The large joints of a robot arm each have a clamp with two screws that must be covered against dust and fingers, yet reached for repair. The cover's seat is 117 mm in diameter. Taking the plane where the clamped end stops as z = 0, the seat starts at a shoulder of 120 mm diameter at z = -11 and continues to z = 1.6; at some joints a housing that turns begins at z = 2 and must not be touched. The cover has to pass over the 120 mm shoulder when it is fitted or taken off. It sees indoor air, dust and cleaning, and no load. With five on each robot, 100 are needed a year.

A stretched rubber ring needs no fasteners and comes off by hand. EPDM stands up to air and cleaning, and slicing rings from extruded hose avoids a mould for 100 a year.

The bore is 114.5 mm when free, so the ring is stretched by 2.2 % on its 117 mm seat and holds itself. Passing the 120 mm shoulder takes 4.8 %, which is easy for rubber.

The slice is 12.5 mm long. It starts at the shoulder and reaches about z = 1.4, since stretching shortens it slightly. That covers the clamp and most of the gap, and stays about 0.6 mm off the turning housing. With a 2.75 mm wall it stands roughly 1.2 mm proud of the shoulder, which gives the fingers an edge to roll it off by.

The part in CadQuery (millimetres):

```python
"""Large seal band, before it is stretched. Here z = 0 is its end at the shoulder, which is z = -11 in the brief."""

import math
import cadquery as cq

LARGE_PORT = dict(d=120, seat=117, depth=11)
COLLAR = 1.5
STRETCH = 1.021


def band_bore(p):
    """Before the band is stretched over its seat."""
    return math.floor(10 * p["seat"] / STRETCH) / 10


p = LARGE_PORT

result = (
    cq.Workplane("XY")
    .circle(p["d"] / 2)
    .circle(band_bore(p) / 2)
    .extrude(p["depth"] + COLLAR)
)
```
